- One of four spindles that raise a load platform by 60 mm; 800 a year.
- Datum: top face of the foot bearing's inner ring; z up.
- Bearing: 25 mm bore, 20.6 mm high, below the datum. A KM5 lock nut (M25 x 1.5, 7 mm) closes it from beneath.
- A gear 30 mm high with a 25 mm bore stands on the bearing and drives through an 8 x 7 x 25 mm parallel key.
- A bronze nut, Tr 36 x 6, works with full thread anywhere from z 76 to 179.
- A 42 mm washer, the upper stop, lies on the spindle's end at z 183, under an M8 screw.
- Load: up to 7.6 kN down and 2.3 kN up; about 20 N m when lifting; 75 rpm. Side loads go elsewhere.
- Greased, indoors.

Down-load should reach the bearing without passing through the thin foot. So a 36 mm collar sits on top of the gear, and the force runs through gear and inner ring. The 25 mm foot only locates, takes the key and holds the lock nut against the 2.3 kN pull. At its 22.5 mm relief that is 2300 / 398 = 6 MPa.

The spindle is turned from C45, the thread cut between soft jaws and centre, and the keyseat milled. Below the thread a 28 mm neck, 12 mm long, gives the tool its run-out. There 7600 / 616 = 12 MPa, so the thread size is ample for strength.

Both thread ends are chamfered 4 mm, past the root, so no feather edge is left to cut the bronze. Full thread then runs from z 71 to 179, which covers the nut's travel. The top end is tapped M8, 21 mm deep.

The part in build123d (millimetres):

```python
"""Lift screw. Its z = 0 is the collar's underside, on top of the gear: z 30 in the brief. FLOOR_Z, BASE_Z, GEAR_Z, JACK_START and JACK_TOP are heights above the ground."""

import math
from build123d import *

FLOOR_Z = 37
SEAT = 1
GEAR_W = 22
GEAR_HUB = 8
BASE_T = 25
BASE_Z = FLOOR_Z - SEAT + BASE_T
GEAR_Z = BASE_Z + GEAR_HUB + GEAR_W  # top of the gears, shoulder of the screws
SHAFT_D = 25
KEY_B = 8
KEY_H = 7
KEY_L = 25
KEY_SUNK = 4
JACK_D, JACK_LEAD, JACK_CORE, JACK_START, JACK_TOP = 36, 6, 29, 128, 244  # Tr 36 x 6, ISO 2904
THREAD_TIP = 2
THREAD_CHAMFER = 4  # at both ends of the thread, to 0.5 past the root, so that the last turn leaves no feather edge
FOOT_W = 20.6
PITCH = {3: 0.5, 4: 0.7, 5: 0.8, 6: 1, 8: 1.25, 10: 1.5, 12: 1.75}
CUT = Mode.SUBTRACT


def tan(degrees):
    return math.tan(math.radians(degrees))


def section(points):
    """A half section (radius, z) to revolve."""
    with BuildSketch(Plane.XZ) as half:
        with BuildLine():
            Polyline(*points, close=True)
        make_face()
    return half.sketch


def blind(d, depth, places, tapped=True):
    """Blind holes into -z of each place. A tap drill goes three pitches past the thread."""
    core, past = (d - PITCH[d], 3 * PITCH[d]) if tapped else (d - 0.2, 1)
    with BuildPart() as hole:
        revolve(section([(0, 0), (d / 2, 0), (d / 2, -depth), (core / 2, -depth), (core / 2, -depth - past), (0, -depth - past - core / 2 * tan(20))]), Axis.Z)
    with Locations(*places):
        add(hole.part, mode=CUT)


KEY_Z = (GEAR_HUB + GEAR_W) / 2  # from the shoulder
FOOT_END = BASE_Z - FOOT_W - GEAR_Z  # where the lock nut bears, from the screw's shoulder


def keyseat(z):
    with BuildSketch(Plane((SHAFT_D / 2 - KEY_SUNK, 0, z), (0, 0, 1), (1, 0, 0))) as seat:
        SlotOverall(KEY_L, KEY_B)
    extrude(seat.sketch, KEY_H, mode=CUT)


def trapezoid_groove(root, crest, z0, z1):
    """Right-handed, 30 degrees between the flanks. On +x its middle lies at z0, and again every lead."""
    clear = crest + math.copysign(0.5, crest - root)
    half = THREAD_TIP / 2 + abs(clear - root) * tan(15)
    outline = section([(root, -THREAD_TIP / 2), (clear, -half), (clear, half), (root, THREAD_TIP / 2)])
    turn = Solid.sweep(outline.face(), Wire([Edge.make_helix(JACK_LEAD, JACK_LEAD, root)]), is_frenet=True)
    for k in range(math.ceil((z1 - z0) / JACK_LEAD)):
        add(Pos(0, 0, z0 + k * JACK_LEAD) * turn, mode=CUT, clean=False)


threaded = True

r, major, core, start, top = SHAFT_D / 2, JACK_D / 2, JACK_D / 2 - THREAD_CHAMFER, JACK_START - GEAR_Z, JACK_TOP - GEAR_Z
with BuildPart() as screw:
    foot = [(0, FOOT_END - 10), (r - 1, FOOT_END - 10), (r, FOOT_END - 9), (r, FOOT_END - 1), (r - 1.25, FOOT_END - 1), (r - 1.25, FOOT_END + 2), (r, FOOT_END + 2), (r, 0)]  # M25 x 1.5
    thread = [(core, start), (major, start + THREAD_CHAMFER), (major, top - THREAD_CHAMFER), (core, top)]
    revolve(section([*foot, (major, 0), (major, start - 12), (core, start - 12), *thread, (0, top)]), Axis.Z)
    keyseat(-KEY_Z)
    blind(8, 21, [(0, 0, top)])
    if threaded:
        trapezoid_groove(JACK_CORE / 2, major, start - JACK_LEAD, top + 3)

result = screw.part
```
